- Case of a foot-mounted gear reducer: holds the oil, carries two front bearings, passes 300 Nm to a foot. 5,000 a year.
- Millimetres from output axis (x, y up) and shaft shoulder (z rearward).
- On axis: seal 65×8 from z8; bearing 62×25 from z21, held both ways, 12 kN radial, 2 kN axial.
- At y55: bearing 47×14 from z49, 4.4 kN, forward thrust.
- Guard: bore 77, face z16, M8 on 95 circle at 90°, 270° and 25° either side of level.
- Inner bearing wall: seat z124, M6 at (±14,91.5), (±44.5,−35); 6 mm dowels (33,90), (−20,−51).
- Cover: joint z166, octagon (±46.5,−80.5/119.5), (±74,−40.5/79.5); M8 at (±27.5,−72.5/111.5), (±66.5,−33.5/19.5/72.5); 6 mm dowels (0,−70.5/109.5).
- Foot: face y−62, M8 at (±44.5,z36/126), 6 mm dowels z115.
- Turning inside: radius 44.8 on axis, z65–115; radius 43.5 at y55, z142–164.
- Output may point up: M12×1.5 vent beside the nose.

Two bearing seats, a nose, inner posts and an oil-tight box in one piece, 5,000 times a year, call for die-cast aluminium A380. The die opens along the shafts, so the box widens toward the cover by 1° a side.

Walls are 4 mm. The roof is 3, which leaves 0.9 over the rear gear. The 62 bore ends at a lip of 54 behind the bearing, and a circlip groove in front holds it the other way. The 47 bore ends at a shoulder that takes the forward thrust.

Posts rise from the front wall and the step in the roof to z124, so the inner wall seats on short milled pads. Columns at the lower corners take the foot screws and are cored from below to avoid thick metal.

The vent port enters the side wall at z39 and is drilled 38 deep into the space ahead of the upper bearing, where air would otherwise collect with the output up. Joint, seats and pads are machined after casting, and the outside is painted.

CAD program (CadQuery, mm):

```python
"""Housing."""

import cadquery as cq
from math import atan2, cos, degrees, hypot, radians, sin, tan

COUNTER_Y = 55
WALL, DRAFT, CORE_DRAFT, EDGE_R, CORE_R = 4, 1, 2, 2, 1
STOCK = 0.5  # on the machined faces of castings
FLOAT = 0.5  # end room of a floating bearing, and end play of the countershaft
POINT = 140  # drill point
TAP_DRILL = {6: 5, 8: 6.8, 10: 8.5, 12: 10.5}
SPIGOT_Z = 8
LUG_Z = 16
FRONT_Z = 26
STEP_Z = 101
RIM_T, JOINT_Z = 9, 166
RIM_Z = JOINT_Z - RIM_T
BOTTOM_Y = -62
SIDE = [(53, -29), (55, -25)]
FRONT_ROOF = [(55, 59.5), (39, 82)]
REAR_ROOF = [(55, 74.5), (37, 100.5)]
RIB_X, RIB_W, RIB_H, RIB_TIP_Z = 24.5, 4, 24, 43
RIM_Y = 19.5  # middle of the rim
RIM = [(46.5, -100), (74, -60), (74, 60), (46.5, 100)]
RIM_SCREWS = [(s * x, RIM_Y + y) for s in (1, -1) for x, y in [(27.5, 92), (66.5, 53), (66.5, 0), (66.5, -53), (27.5, -92)]]
RIM_HOLE_D = 9
RIM_DOWELS = [(0, RIM_Y + 90), (0, RIM_Y - 90)]
SPIGOT_D, NOSE_D, LUG_R, LUG_ROOT_W, LUG_TIP_W = 76.97, 87, 56, 26, 21  # spigot 77 g7
NOSE_PCD, NOSE_ANGLES, NOSE_TAP = 95, [25, 90, 155, 205, 270, 335], (8, 15, 17, 10)  # thread, its depth, drilled depth, countersink
NOSE_BOSS_D = 10.6
INNER_RIB_W = 3
POCKET_WEB_W = 30
LEDGE_Z, POST_D, LEDGE_D = 124, 11, 12  # posts that carry the support
FOOT_X, COLUMN_Y = 44.5, -35
POST_SCREWS = [(14, 91.5), (-14, 91.5), (-FOOT_X, COLUMN_Y), (FOOT_X, COLUMN_Y)]
POST_DOWELS = [(33, 90), (-20, -51)]  # on the roof and on the floor, so that the bearings lie between them
POST_TAP = (6, 13.5, 15.2)
RAIL_X, RAIL_Y, RAIL_Z = 37, -42, 133  # inner rails that take the foot screws
FOOT_SCREW_Z, FOOT_DOWEL_Z, FOOT_TAP = (36, 126), 115, (8, 14, 16.2)
COLUMN_POCKET, DOWEL_POCKET, FLOOR_POCKET, POCKET_END_Z = (11, 59), (10, 10), (6, 72, 2), 103  # cored from below
PAD_Z = 150  # end of the milled underside
PORT_X, PORT_Y, PORT_Z = 54.5, 49, 39  # in the far wall, by the nose: takes the breather with the shaft up, drains with it down
PORT_DEPTH = 38  # drilled on into the pocket of the countershaft, so that no air keeps the oil from its bearing
DOWEL_D = 6
DOWEL_GRIP_D = 5.98
DOWEL_DEPTH = 8
RIM_DOWEL_DEPTH = 5
PLUG_SPOT_D = 19
PLUG_M = 12
PLUG_L = 12
OUT_FRONT = (30, 62, 25, 21)  # BS2-2206-2RS, locates its shaft; greased for life, since it is above the oil with the shaft up
COUNTER_FRONT = (20, 47, 14, 49)  # NJ204, takes the forward thrust
OUT_SEAL = (38, 65, 8, SPIGOT_Z)
SEAL_LEAD = (1.4, 1.2)
CLIPS = {19: (18, 1.3, 1.2), 25: (23.9, 1.3, 1.2), 30: (28.6, 1.6, 1.5),  # DIN 471: groove diameter and width, thickness
         62: (65, 2.15, 2), 72: (75, 2.65, 2.5)}  # DIN 472


def rear(bearing):
    return bearing[3] + bearing[2]


def polar(d, angles, y=0):
    return [(d / 2 * cos(radians(a)), y + d / 2 * sin(radians(a))) for a in angles]


COUNTER_SEAT_Z = COUNTER_FRONT[3] - FLOAT / 2
NOSE_HOLES = polar(NOSE_PCD, NOSE_ANGLES)
PORT = cq.Location((PORT_X, PORT_Y, PORT_Z), (0, 1, 0), 90)
FOOT_SCREWS = [(x, z) for x in (FOOT_X, -FOOT_X) for z in FOOT_SCREW_Z]
FOOT_DOWELS = [(x, FOOT_DOWEL_Z) for x in (FOOT_X, -FOOT_X)]


def outline(half, y=0):
    """The corners of a symmetric section from its right half, counterclockwise."""
    return [(a, b + y) for a, b in half] + [(-a, b + y) for a, b in half[::-1]]


def shrunk(points, by):
    """The section with its sides moved in, and its corners still sharp."""
    corners = [cq.Vector(x, y, 0) for x, y in points]
    moved = []
    for before, corner, after in zip(corners[-1:] + corners[:-1], corners, corners[1:] + corners[:1]):
        u, v = (corner - before).normalized(), (after - corner).normalized()
        place = corner + (v - u) * (by / u.cross(v).z)
        moved.append((place.x, place.y))
    return moved


def drafted(points, z0, z1, angle=DRAFT):
    """The sharp-cornered section drawn from z0 to z1, narrowing by the angle."""
    near = [cq.Vector(x, y, z0) for x, y in points]
    far = [cq.Vector(x, y, z1) for x, y in shrunk(points, abs(z1 - z0) * tan(radians(angle)))]
    sides = [[near[i - 1], near[i], far[i], far[i - 1]] for i in range(len(points))]
    faces = [cq.Face.makeFromWires(cq.Wire.makePolygon(p, close=True)) for p in [near, far, *sides]]
    return cq.Workplane(obj=cq.Solid.makeSolid(cq.Shell.makeShell(faces)))


def slot(a, b, width, z0, z1, angle=DRAFT):
    """A bar with round ends about a and b, drawn from z0 to z1, narrowing by the angle."""
    dx, dy = b[0] - a[0], b[1] - a[1]
    return (
        cq.Workplane("XY", origin=(a[0] + dx / 2, a[1] + dy / 2, z0))
        .slot2D(hypot(dx, dy) + width, width, degrees(atan2(dy, dx)))
        .extrude(z1 - z0, taper=angle)
    )


def rounded(z0, z1, angle, width, height, radius=3):
    """A rounded rectangle drawn from z0 to z1, narrowing by the angle."""
    patch = cq.Sketch().rect(width, height).vertices().fillet(radius)
    return cq.Workplane("XY", origin=(0, 0, z0)).placeSketch(patch).extrude(z1 - z0, taper=angle)


def face_at(body, z):
    faces = body.faces("|Z").filter(lambda f: abs(f.Center().z - z) < 0.1).vals()
    return max(faces, key=lambda f: f.Area())


def spun(profile, x=0, y=0):
    """A body of revolution through (diameter, z) points."""
    return cq.Workplane("XZ").polyline([(d / 2, z) for d, z in profile]).close().revolve().translate((x, y, 0))


def solid(profile, x=0, y=0):
    """The same, closed along the axis."""
    return spun([(0, profile[0][1]), *profile, (0, profile[-1][1])], x, y)


def pin(d, z0, z1, x=0, y=0, angle=0):
    """A cylinder, or a cone that narrows from z0 to z1."""
    return solid([(d, z0), (d - 2 * abs(z1 - z0) * tan(radians(angle)), z1)], x, y)


def tip(d):
    return d / 2 / tan(radians(POINT / 2))


def tapped(m, thread, depth, sink=0):
    """A blind tapped hole from z = 0 upward, with its countersink and drill point."""
    core, sink = TAP_DRILL[m], sink or m + 1
    return spun([(0, 0), (sink, 0), (m, (sink - m) / 2), (m, thread), (core, thread), (core, depth), (0, depth + tip(core))])


def reamed(depth):
    """A blind dowel hole from z = 0 upward."""
    return spun([(0, 0), (DOWEL_GRIP_D, 0), (DOWEL_GRIP_D, depth + 0.5), (DOWEL_D - 0.2, depth + 0.5), (DOWEL_D - 0.2, depth + 1), (0, depth + 1 + tip(DOWEL_D - 0.2))])


def at(points, z, way=1):
    """Places on the plane z whose own z runs toward the motor (1) or away from it (-1)."""
    return [cq.Location((x, y, z), (1, 0, 0), 90 - 90 * way) for x, y in points]


def from_below(points):
    return [cq.Location((x, BOTTOM_Y, z), (1, 0, 0), -90) for x, z in points]


def placed(tool, places):
    """The tool at each of the places."""
    return cq.Workplane("XY").newObject([tool.val().moved(place) for place in places])


def groove(d, z, way=1):
    """The circlip groove (diameter, from, to) beside the face z."""
    return (CLIPS[d][0], *sorted((z, z + way * CLIPS[d][1])))


def housing_body(inset=0):
    """The drafted box with its stepped roof: the outside, or with an inset the room in it."""
    (x0, y0), (x1, y1), front = *FRONT_ROOF, FRONT_Z + inset
    floor = BOTTOM_Y - STOCK + 0.6 * inset  # starts thicker, since only its inside has draft
    lift = inset / 4  # the roofs are thinner, to clear the countershaft's bearing and gear
    section = outline([(SIDE[0][0], floor), *SIDE, REAR_ROOF[0], (REAR_ROOF[1][0], REAR_ROOF[1][1] + lift)])
    # what the low front roof takes off the box
    above = outline([(x1, y1 + lift), (2 * x0 - x1, 2 * y0 - y1), (2 * x0, 2 * y0 - y1), (2 * x0, 2 * y1)])
    return (
        drafted(shrunk(section, inset), front, JOINT_Z + 1 if inset else RIM_Z + 1, -DRAFT)
        .cut(drafted(shrunk(above, -inset), front, STEP_Z + inset))
        .cut(cq.Workplane("XY", origin=(0, BOTTOM_Y - STOCK - 5, 100)).box(200, 10, 200))
    )


def lead(d, depth):
    """The cored lead of a hole that is drilled to d, from z = 0 upward."""
    return pin(d - 0.3, -STOCK, depth, angle=1.5)


def housing_room():
    """What the core of the housing forms"""
    inside, seat_z, hub_z, pocket_z = FRONT_Z + WALL, COUNTER_SEAT_Z + STOCK, COUNTER_FRONT[3], rear(COUNTER_FRONT)
    pocket = (  # carries the front bearing of the countershaft
        pin(COUNTER_FRONT[1] + 7, pocket_z, LUG_Z, 0, COUNTER_Y, -DRAFT)
        .union(slot((0, COUNTER_Y), (0, FRONT_ROOF[1][1] - WALL / 2), POCKET_WEB_W, pocket_z, LUG_Z, -DRAFT))
        .cut(pin(COUNTER_FRONT[1] - 0.6, pocket_z, seat_z, 0, COUNTER_Y, 1.5))
        .cut(pin(COUNTER_FRONT[1] - 4.6, seat_z, LUG_Z, 0, COUNTER_Y + 0.4, 1.5))
    )
    room = (
        housing_body(WALL)
        .edges("not >Z").fillet(1.5)
        .union(pin(NOSE_D - 6, inside, LUG_Z + WALL, angle=3))
        .cut(pin(OUT_FRONT[1] + 8, hub_z, LUG_Z, angle=-1.5))
        .cut(pocket)
    )
    for (x, y), root in zip(NOSE_HOLES, polar(OUT_FRONT[1], NOSE_ANGLES)):
        room = room.cut(pin(NOSE_BOSS_D, LUG_Z + NOSE_TAP[2] + 3.5, inside - 0.5, x, y, -8))
        room = room.cut(slot(root, (x, y), INNER_RIB_W, inside + 5, LUG_Z, -CORE_DRAFT))
    for x, y in POST_SCREWS[:2] + POST_DOWELS[:1]:
        room = room.cut(slot((x, y), (x * 1.15, y + 9), POST_D, LEDGE_Z + STOCK, STEP_Z + 1, -DRAFT))
    room = room.cut(slot(POST_DOWELS[1], (POST_DOWELS[1][0], BOTTOM_Y), POST_D, LEDGE_Z + STOCK, FRONT_Z, -0.6))
    for x, y, z in [(RAIL_X + 0.5, COLUMN_Y + POST_D / 2, LEDGE_Z + STOCK), (RAIL_X, RAIL_Y, RAIL_Z)]:
        column = rounded(z, FRONT_Z, -0.6, 30, 40, 4)
        for side in (1, -1):
            room = room.cut(column.translate((side * (x + 15), y - 20, 0)))
    port_boss = rounded(PORT_Z + PLUG_SPOT_D / 2, FRONT_Z, -CORE_DRAFT, 2 * PLUG_L, PLUG_SPOT_D)
    room = room.cut(port_boss.translate((PORT_X, PORT_Y, 0)))
    room = room.union(pin(OUT_FRONT[1] - 8, rear(OUT_FRONT) - STOCK, hub_z + 1, angle=-CORE_DRAFT))
    for places, d in [(POST_SCREWS, TAP_DRILL[6]), (POST_DOWELS, DOWEL_D - 0.2)]:
        room = room.union(placed(lead(d, LEDGE_Z - STEP_Z - WALL - 1), at(places, LEDGE_Z, -1)))
    return room


def cored(depth, *size):
    """A pocket from z = 0 upward, with its far end rounded."""
    return rounded(-STOCK, depth, CORE_DRAFT, *size).faces(">Z").edges().fillet(CORE_R)


def underside_cores():
    """Pockets in the two columns and the floor post, and leads for the foot screws and dowels"""
    high, low = COLUMN_Y - BOTTOM_Y, RAIL_Y - BOTTOM_Y + 1
    cores = [(cored(high, *COLUMN_POCKET), POCKET_END_Z - COLUMN_POCKET[1] / 2),
             (cored(low, *DOWEL_POCKET), POCKET_END_Z), (lead(DOWEL_D - 0.2, low), FOOT_DOWEL_Z),
             (lead(TAP_DRILL[8], high), FOOT_SCREW_Z[0]), (lead(TAP_DRILL[8], FOOT_TAP[2]), FOOT_SCREW_Z[1])]
    x, y = POST_DOWELS[1]
    tools = placed(cored(y - BOTTOM_Y + 1, *FLOOR_POCKET), from_below([(x, POCKET_END_Z - FLOOR_POCKET[1] / 2)]))
    for core, z in cores:
        tools = tools.add(placed(core, from_below([(FOOT_X, z), (-FOOT_X, z)])))
    return tools


def housing_casting():
    seat = OUT_FRONT[1] - 2 * STOCK
    lug = outline([(LUG_ROOT_W / 2, NOSE_D / 2 - 3), (LUG_TIP_W / 2, LUG_R)])
    lugs = (
        cq.Sketch()
        .circle(NOSE_D / 2)
        .push([cq.Location((0, 0, 0), (0, 0, 1), angle - 90) for angle in NOSE_ANGLES])
        .polygon([*lug, lug[0]])
        .reset()
        .clean()
        .vertices()
        .fillet(1.5)
    )
    corners = outline(RIM, RIM_Y)
    rim = cq.Sketch().polygon([*corners, corners[0]]).vertices().fillet(EDGE_R)

    housing = housing_body().edges("not(<Y or >Z)").fillet(EDGE_R)
    housing = housing.union(cq.Workplane("XY", origin=(0, 0, JOINT_Z + STOCK)).placeSketch(rim).extrude(-RIM_T - STOCK, taper=1.5))
    housing = housing.newObject(face_at(housing, RIM_Z).outerWire().Edges()).fillet(0.8)
    around_body = sorted(face_at(housing, RIM_Z).innerWires()[0].Edges(), key=lambda e: e.Center().y)
    housing = housing.newObject(around_body[1:]).fillet(EDGE_R)
    housing = housing.union(
        cq.Workplane("XY", origin=(0, 0, LUG_Z - STOCK)).placeSketch(lugs).extrude(FRONT_Z + EDGE_R + 1 - LUG_Z + STOCK, taper=-1.5)
    )
    housing = housing.union(pin(SPIGOT_D + 2 * STOCK, SPIGOT_Z - STOCK, LUG_Z, angle=-CORE_DRAFT))
    for x in (-RIB_X, 0, RIB_X):
        ends = [
            cq.Workplane("XY", origin=(x, crest - RIB_H / 2, z)).slot2D(RIB_H, width, 90).val()
            for z, crest, width in [(RIB_TIP_Z, FRONT_ROOF[1][1], RIB_W - 0.6), (STEP_Z + 1, REAR_ROOF[1][1] + 0.3, RIB_W + 0.6)]
        ]
        housing = housing.union(cq.Workplane(obj=cq.Solid.makeLoft(ends)))
    return (
        housing
        .cut(housing_room())
        .cut(pin(OUT_SEAL[1] - 2 * STOCK, SPIGOT_Z - STOCK, rear(OUT_SEAL), angle=CORE_DRAFT))
        .cut(pin(seat, rear(OUT_SEAL), rear(OUT_FRONT) - STOCK, angle=1.5))
        .cut(underside_cores())
        .cut(placed(plug_core(), [PORT]))
        .cut(placed(lead(TAP_DRILL[8], NOSE_TAP[2]), at(NOSE_HOLES, LUG_Z)))
    )


def plug_core():
    return pin(TAP_DRILL[PLUG_M] - 0.2, 3, 2 - PLUG_L, angle=CORE_DRAFT)


def plug_seat():
    return solid([(PLUG_M, -PLUG_L - 1), (PLUG_M, 0), (PLUG_SPOT_D, 0), (PLUG_SPOT_D, 3)])


housing = (
    housing_casting()
    .cut(cq.Workplane("XY", origin=(0, RIM_Y, JOINT_Z)).box(200, 250, 5, centered=(True, True, False)))
    .cut(spun([(0, 0), (130, 0), (130, LUG_Z), (SPIGOT_D, LUG_Z), (SPIGOT_D, SPIGOT_Z + 0.5), (SPIGOT_D - 1, SPIGOT_Z), (0, SPIGOT_Z)]))
    .cut(solid([(OUT_SEAL[1] + SEAL_LEAD[0], SPIGOT_Z), (OUT_SEAL[1], SPIGOT_Z + SEAL_LEAD[1]), (OUT_SEAL[1], rear(OUT_SEAL)),
                (OUT_FRONT[1], rear(OUT_SEAL)), (OUT_FRONT[1], rear(OUT_FRONT))]))
    .cut(pin(*groove(OUT_FRONT[1], OUT_FRONT[3], -1)))
    .cut(pin(COUNTER_FRONT[1], COUNTER_SEAT_Z, rear(COUNTER_FRONT), 0, COUNTER_Y))
    .cut(cq.Workplane("XY", origin=(0, BOTTOM_Y - 2.5, PAD_Z - 65)).box(130, 5, 130))
)
for places, hole in [(at(NOSE_HOLES, LUG_Z), tapped(*NOSE_TAP)),
                     (at(RIM_SCREWS, RIM_Z), pin(RIM_HOLE_D, 0, RIM_T)),
                     (at(RIM_DOWELS, JOINT_Z, -1), reamed(RIM_DOWEL_DEPTH)),
                     (at(POST_SCREWS + POST_DOWELS, LEDGE_Z), pin(LEDGE_D, 0, 1)),
                     (at(POST_SCREWS, LEDGE_Z, -1), tapped(*POST_TAP)),
                     (at(POST_DOWELS, LEDGE_Z, -1), reamed(DOWEL_DEPTH)),
                     (from_below(FOOT_SCREWS), tapped(*FOOT_TAP)),
                     (from_below(FOOT_DOWELS), reamed(DOWEL_DEPTH)),
                     ([PORT], plug_seat().union(pin(TAP_DRILL[PLUG_M], -PORT_DEPTH, 0)))]:
    housing = housing.cut(placed(hole, places))

result = housing
```
